This part is the roof and backbone of a robot's drying tool, from which air and water are sucked. Positions are from the centre of the suction port, 34 mm in bore. Two curved walls stand under it: the rear one's inside has a radius of 643 about a point 625 ahead and spans 36 degrees each way, the front one's 784 about a point 803 ahead, 29 degrees each way. Walls, rubber and clamp bands together reach 10 outside these arcs. Two M8 knobs, studs 14 long, clamp it under a 6 mm arm, 51 ahead and 130 to each side. Rollers sit on 12 mm spigots, 95 ahead and 352 out. The hose fitting has M4 screws 13 behind, 28 left and 13 ahead, 28 right. A snag pulls 200 N at a tip. Always wet; 120 a year.

Since the knobs and the fitting's screws fasten here, I want threads in the plate itself. I choose 8 mm: the knobs' 14 mm studs pass the 6 mm arm and fill exactly 8 mm of thread.

The outline runs 10 mm outside both arcs, so it covers walls, rubber and bands. That makes it 57 wide at the port and 777 long. The knobs lie ahead of the front edge, so the plate grows two rounded ears there, 40 wide.

With 200 N at a tip, 258 mm beyond a knob, the plate bends in its own plane with 52 N m. Its width of 55 gives about 4,000 mm³, or 13 MPa. Flat and laser cut, it needs no bending. I take stainless 304, because scrapes in the coating would rust here within weeks. The roller holes are 12.2.

The part in build123d (millimetres):

```python
"""Squeegee top. The origin lies on the floor under the robot's drive axle, 287 ahead of the suction port's centre; x runs to the rear, y to the right and z up."""

import math
from build123d import *

SUB = Mode.SUBTRACT
SIDES = (-1, 1)
X = Vector(1, 0, 0)
Z = Vector(0, 0, 1)
PLAN = Plane.XY


def oblong(u0, u1, v0, v1, r=0):
    return [(u0, v0, r), (u1, v0, r), (u1, v1, r), (u0, v1, r)]


def shifted(corners, by, closed=True):
    """The corners of an outline whose sides have moved to their left by so much; the radii follow."""
    points, out = [Vector(c[0], c[1]) for c in corners], []
    for k, p in enumerate(points):
        before = p - points[k - 1] if closed or k else points[1] - p
        after = points[(k + 1) % len(points)] - p if closed or k + 1 < len(points) else before
        a, b = before.normalized(), after.normalized()
        q = p + Z.cross(a + b) * (by / (1 + a.dot(b)))
        turn, r = a.cross(b).Z, corners[k][2] if len(corners[k]) > 2 else 0
        out.append((q.X, q.Y, max(r - math.copysign(1, turn) * by, 0) if abs(turn) > 1e-9 else 0))
    return out


def run(corners, closed=True):
    """Lines and tangent arcs through rounded corners."""
    points, spans = [Vector(c[0], c[1]) for c in corners], []
    for k, p in enumerate(points):
        r = corners[k][2] if len(corners[k]) > 2 and (closed or 0 < k < len(points) - 1) else 0
        if not r:
            spans.append((p, None, p))
            continue
        a, b = (p - points[k - 1]).normalized(), (points[(k + 1) % len(points)] - p).normalized()
        half = math.radians(a.get_angle(b)) / 2
        spans.append((p - a * r * math.tan(half), p + (b - a).normalized() * r * (1 / math.cos(half) - 1), p + b * r * math.tan(half)))
    edges = []
    for k, (start, middle, end) in enumerate(spans):
        if middle is not None:
            edges.append(Edge.make_three_point_arc(start, middle, end))
        following = spans[(k + 1) % len(spans)][0]
        if (closed or k + 1 < len(spans)) and (following - end).length > 1e-6:
            edges.append(Edge.make_line(end, following))
    return edges


def outline(corners, inset=0):
    """A face from rounded corners, smaller all round by inset."""
    if sum(a[0] * b[1] - b[0] * a[1] for a, b in zip(corners, [*corners[1:], corners[0]])) < 0:
        corners = corners[::-1]
    return Face(Wire(run(shifted(corners, inset) if inset else corners)))


def prism(plane, shape, low, high, mode=Mode.ADD):
    """Extrudes an outline or a face from low to high along the plane's normal."""
    face = outline(shape) if isinstance(shape, list) else shape
    return extrude(plane.offset(low) * face, amount=high - low, dir=plane.z_dir, mode=mode)


def facing(at, way, x_dir=None):
    """A place whose z points along way."""
    way = Vector(way).normalized()
    return Location(Plane(at, x_dir or (X if abs(way.X) < 1e-6 else Z.cross(way)), way))


def rods(places, d, low, high, mode=Mode.ADD):
    """A cylinder at each place (a Location, or a point in the plan), from low to high along its z."""
    spots = [(p if isinstance(p, Location) else Pos(*p)) * Pos(0, 0, (low + high) / 2) for p in places]
    with Locations(*spots):
        Cylinder(d / 2, high - low, mode=mode)


def holes(places, d, low, high):
    rods(places, d, low, high, SUB)


def both(points):
    """Points of the plan on both sides."""
    return [(x, s * y) for x, y in points for s in SIDES]


SUCTION_D = 38
HOSE_HOLE = (133, -70)


def at_plan(place, points):
    return [tuple((place * Pos(*p)).position)[:2] for p in points]


TOP_Z = (48, 56)
WALL_T = 4
BLADE_T = 4
BAND_AT = WALL_T + BLADE_T
REAR_ARC, FRONT_ARC = (-338, 643, 37), (-516, 784, 29)  # the chamber's walls: centre x, radius, half angle
KNOBS, END_ROLLERS, SPIGOT_X = both([(236, 130)]), both([(192, 352)]), 287
ELBOW = facing((SPIGOT_X, 0, TOP_Z[1]), Z, (HOSE_HOLE[0] - SPIGOT_X, HOSE_HOLE[1], 0))
ELBOW_SCREWS = both([(0, 31)])


def on_arc(arc, out, angle, z=0):
    """A place on a wall of the chamber, out from its inside; it faces away from the chamber."""
    way = 1 if arc is REAR_ARC else -1
    n = Vector(math.cos(math.radians(angle)), math.sin(math.radians(angle)))
    return facing(Vector(arc[0], 0, z) + n * (arc[1] + way * out), n * way)


ends = [[on_arc(arc, BAND_AT + 2, k * (arc[2] - less)).position for k in (-1, 0, 1)] for arc, less in ((REAR_ARC, 0.5), (FRONT_ARC, -0.3))]
with BuildPart() as top:
    prism(PLAN, Face(Wire([*(Edge.make_three_point_arc(*e) for e in ends), *(Edge.make_line(ends[0][k], ends[1][k]) for k in (0, 2))])), *TOP_Z)
    for x, y in KNOBS:
        prism(PLAN, oblong(x - 16, x + 36, y - 20, y + 20, 10), *TOP_Z)
    holes([(SPIGOT_X, 0)], SUCTION_D - 4, *TOP_Z)
    holes(KNOBS, 8, *TOP_Z)
    holes(at_plan(ELBOW, ELBOW_SCREWS), 4, *TOP_Z)
    holes(END_ROLLERS, 12.2, *TOP_Z)

result = top.part
```
